The stator of this servo motor is a ring of twelve equal pieces, each a tooth with its share of the yoke. Design that piece; we need 240,000 a year. Radii are from the motor axis.

- Rotor: ten magnet poles, 26.8 mm across, running in a 0.4 mm air gap at up to 4,500 rpm, so the field alternates at 375 Hz.
- Frame: bore 55 mm. The pieces are bonded in hot, and the cooling frame presses them against each other.
- Coil: 40 turns of 0.8 mm wire, 20 mm2 of copper on each side of the tooth, over 0.13 mm paper. It is wound before the ring is closed.
- End insulators: two pegs, 1 mm thick and 1.5 mm long, at 15.3 and 24.6 mm radius on both ends.

The active length is 54 mm. Peak torque is 3.8 N m, or 3.8 / 0.0138 / 12 = 23 N on each tooth.

A field of 375 Hz would heat solid steel, so the segment is a stack of about 154 sheets of M270-35A, 0.35 mm thick. They are stamped and interlocked in the die.

Winding before the ring closes is what fills the slot. Assembled, the shoes leave an opening of only 1.9 mm; on a loose tooth the wire comes in from the open side. Each half slot has 37 mm2, so 20 mm2 of copper fills 54%.

The tooth is 3.5 mm wide. Its flux splits both ways in the yoke, which is therefore about half as thick where segments meet, 1.6 mm. The joint faces are flat and radial, 15 degrees to each side, so under the frame's pressure twelve segments lock like an arch.

The outside is 54.95 mm, which leaves a thin film for the bond. The bore is 27.6 mm for the air gap. The 1.1 mm peg holes are 1.75 mm deep, so they weaken only five sheets at each end and the others keep their full section.

The part in build123d (millimetres):

```python
"""Stator segment. A tooth with its twelfth of the yoke."""

from math import cos, radians, sin, tan
from build123d import *

SLOTS = 12
STACK_L = 54
STATOR_D = 54.95
STATOR_BORE = 27.6
SLOT_ANGLE = 360 / SLOTS
TOOTH_W, SHOE_X, SHOE_ANGLE, YOKE_X = 3.5, 14.5, 11, 25
PEG_XS = (15.3, 24.6)
PEG_HOLE = 1.1
PEG_L = 1.5


def polar(r, angle):
    return r * cos(radians(angle)), r * sin(radians(angle))


def looking_down(z):
    return Plane((0, 0, z), x_dir=(1, 0, 0), z_dir=(0, 0, -1))


def slot_side(x, gap=0):
    """The point at x that lies a gap short of the middle of the slot."""
    return x, x * tan(radians(SLOT_ANGLE / 2)) - gap


tip, r = polar(STATOR_BORE / 2, SHOE_ANGLE), STATOR_D / 2
with BuildPart() as segment:
    with BuildSketch():
        with BuildLine():
            Polyline(tip, (SHOE_X, tip[1]), (SHOE_X, TOOTH_W / 2), (YOKE_X, TOOTH_W / 2), slot_side(YOKE_X), polar(r, SLOT_ANGLE / 2))
            mirror(about=Plane.XZ)
            CenterArc((0, 0), STATOR_BORE / 2, -SHOE_ANGLE, 2 * SHOE_ANGLE)
            CenterArc((0, 0), r, -SLOT_ANGLE / 2, SLOT_ANGLE)
        make_face()
    extrude(amount=STACK_L / 2, both=True)
    with Locations(Plane.XY.offset(STACK_L / 2), looking_down(-STACK_L / 2)), Locations(*[(x, 0) for x in PEG_XS]):
        Hole(PEG_HOLE / 2, depth=PEG_L + 0.25)  # in the end sheets only, so that the flux keeps its section

result = segment.part
```
